At two joints of a robot arm, a cable bundle up to 16 mm thick passes through a turning ring and then bends away along the fixed housing. Your part stands still and keeps the leads off the ring. Build 600 a year.

Datum: the joint's axis and the outer face of the fixed bearing, which is 100 mm across. The ring's head is 86 mm across and stands 3 mm above that face; its bore is 58 mm. Round the bearing the housing offers four flat seats level with the face, each 9 mm across with an M3 thread, on a 106 mm circle at 45° to the housing's length. Between them it stands 1.5 mm higher.

The bundle twists by up to 200° and rubs on whatever guides it, millions of times. Its leads carry 200 V. The space is dry and closed, and the part must come off before the ring can.

The leads must not rub on the turning ring, so the guard covers both the ring's head and the edge of its bore. A 96 mm disc, 1.5 mm thick, stands 0.7 mm above the head. From it a tube of 50 mm bore reaches 5.2 mm below the bearing's face into the ring, with 2.5 mm of air all round.

Where tube and disc meet, a bell mouth of 5.2 mm radius takes the place of an edge that would wear the leads as they twist and bend. At the tube's lower end, where the leads come in from the turning side, a square edge would wear them too, so the bore is rounded there to 1 mm radius. The 1.5 mm wall has room for that.

Four feet on a 106 mm circle stand on the housing and take M3 screws, so the guard lifts off before the ring.

I print it in PA12 powder. Tube, bell mouth, disc and feet come out as one piece without a mould, and the nylon is an insulator. Wear from the leads has still to be tested.

The model, in FreeCAD:

```python
"""Cable guard."""

import math
import FreeCAD as App
import Part
from FreeCAD import Vector

CLEARANCE = {3: 3.4, 4: 4.5, 5: 5.5, 6: 6.6, 8: 9, 10: 10.3}
RING_HEAD = (86, 3)


class Guard:  # stands still over a turning ring with a head of this height; its feet stand at angles on a circle
    def __init__(self, d, bore, head, circle, feet):
        self.d, self.bore, self.head, self.circle, self.feet = d, bore, head, circle, feet


ARM_GUARD = Guard(96, 50, RING_HEAD[1], 106, (45, 135, 225, 315))
GUARD_WALL = 1.5
GUARD_GAP = 0.7
GUARD_FOOT = 8
GUARD_EDGE = 1  # radius at the lower end of the bore, where the leads come in


def polar(d, angles):
    return [(d / 2 * math.cos(math.radians(a)), d / 2 * math.sin(math.radians(a))) for a in angles]


def guard_screws(g):
    return polar(g.circle, g.feet)


def guard_top(g):
    return g.head + GUARD_GAP + GUARD_WALL


def arc(start, center, radius, angle, end):
    """Arc in the XZ plane that passes its centre at this angle."""
    a = math.radians(angle)
    middle = center + Vector(radius * math.cos(a), 0, radius * math.sin(a))
    return Part.Arc(start, middle, end).toShape()


g = ARM_GUARD

top, r = guard_top(g), g.bore / 2
bend = Vector(r + top, 0, 0)  # common centre of the inner and outer bend
edge = Vector(r + GUARD_EDGE, 0, -top + GUARD_EDGE)

p1 = Vector(r + GUARD_EDGE, 0, -top)
p2 = Vector(r + GUARD_WALL, 0, -top)
p3 = Vector(r + GUARD_WALL, 0, 0)
p4 = Vector(r + top, 0, top - GUARD_WALL)
p5 = Vector(g.d / 2, 0, top - GUARD_WALL)
p6 = Vector(g.d / 2, 0, top)
p7 = Vector(r + top, 0, top)
p8 = Vector(r, 0, 0)
p9 = Vector(r, 0, -top + GUARD_EDGE)

section = Part.Wire([
    Part.makeLine(p1, p2),
    Part.makeLine(p2, p3),
    arc(p3, bend, top - GUARD_WALL, 135, p4),
    Part.makeLine(p4, p5),
    Part.makeLine(p5, p6),
    Part.makeLine(p6, p7),
    arc(p7, bend, top, 135, p8),
    Part.makeLine(p8, p9),
    arc(p9, edge, GUARD_EDGE, 225, p1),
])
guard = Part.Face(section).revolve(Vector(0, 0, 0), Vector(0, 0, 1), 360)

tab = Part.makeBox(GUARD_FOOT, GUARD_FOOT, GUARD_WALL,
                   Vector(g.circle / 2 - GUARD_FOOT, -GUARD_FOOT / 2, top - GUARD_WALL))
post = Part.makeCylinder(GUARD_FOOT / 2, top, Vector(g.circle / 2, 0, 0))
feet = [s.rotated(Vector(0, 0, 0), Vector(0, 0, 1), angle) for angle in g.feet for s in (tab, post)]
guard = guard.multiFuse(feet).removeSplitter()

for x, y in guard_screws(g):
    guard = guard.cut(Part.makeCylinder(CLEARANCE[3] / 2, top, Vector(x, y, 0)))

result = guard.removeSplitter()
Part.show(result)
```
